Job: hold up one corner of the equipment box on a field robot. The box carries a robot arm on its roof frame.

- The post stands on the hull's deck, the datum. The roof rail's underside is 179 mm above it.
- The roof rail, lower cross rail and sill are steel, welded to the post. The rails are 20 mm wide and flush with its outer faces.
- A side panel and an end panel close the box at this corner. Each lies on a foam gasket that needs a flat face at least 12 mm wide.
- The side panel is held here by one M5 screw, 104 mm above the deck and on the post's centreline. It can only be reached from outside.
- Load: about 310 N downward and 21 N sideways at the top.
- Outdoor use; the welded frame is coated as a whole.
- 200 a year.

Strength hardly matters here: 310 N on 105 mm² of steel is 3 MPa. The gaskets and the screw decide the section.

Square tube of 20 mm with a 1.5 mm wall gives both panels a face flush with the rails, flat over 14 mm between its rounded corners, with a radius of 3 mm. Cold-formed corners have an outer radius of 1.6 to 2.4 times the wall, so the roundest stock tube, at 3.6 mm, still leaves 12.8 mm flat. A 3 mm wall would leave only 5.6 to 10.4 mm where the gaskets need 12 mm. S235 suits the welded frame, and sawing to 179 mm is all the shaping needed.

The screw needs a thread in a wall that can't be reached from behind. A blind rivet nut does that in a 7 mm hole. An M5 nut of this kind grips 0.5 to 3 mm. A 3 mm wall would leave nothing for tube that runs 10% thick; the 1.5 mm wall is gripped with room to spare, and both loads together stress its steel to under 10 MPa. The nut reaches about 8 mm behind the outer face, well short of the far wall at 18.5 mm.

The hole is 14.5 mm above the middle of the post and goes through one wall only. The post therefore has a top and a bottom, which matters when the frame is tacked together.

CAD program (FreeCAD, mm):

```python
"""Corner post. The origin is the middle of the post: the deck is at z = -89.5, the roof rail's underside at z = 89.5, and +x faces the side panel.
DECK_Z, LID_Z, RAIL_Z and POST_SCREW_Z are heights above the ground."""

import FreeCAD as App
import Part
from FreeCAD import Vector

RIVET_NUT = {"hole": 7, "proud": 1}  # M5, as set
COVER = 2
DECK_Z = 298
LID_Z = 500
TUBE, TUBE_WALL = 20, 1.5
FRAME_INSET = COVER + RIVET_NUT["proud"] + TUBE / 2  # the panels bear on the heads of rivet nuts
RAIL_Z = LID_Z - FRAME_INSET
POST_SCREW_Z = 402


def rounded_bar(width, radius, length):
    """A square bar along z, centred on the origin, with rounded corners."""
    bar = Part.makeBox(width, width, length, Vector(-width / 2, -width / 2, -length / 2))
    corners = [e for e in bar.Edges if e.BoundBox.ZLength > length / 2]
    return bar.makeFillet(radius, corners)


def square_tube(length):
    """Cold-formed: the corners' outer radius is twice the wall."""
    outside = rounded_bar(TUBE, 2 * TUBE_WALL, length)
    inside = rounded_bar(TUBE - 2 * TUBE_WALL, TUBE_WALL, length)
    return outside.cut(inside)


POST_L = RAIL_Z - TUBE / 2 - DECK_Z
POST_NUT_Z = POST_SCREW_Z - DECK_Z - POST_L / 2

tube = square_tube(POST_L)
# from the middle of the tube out through the +x wall
bore = Part.makeCylinder(RIVET_NUT["hole"] / 2, TUBE, Vector(0, 0, POST_NUT_Z), Vector(1, 0, 0))

result = tube.cut(bore)
Part.show(result)
```
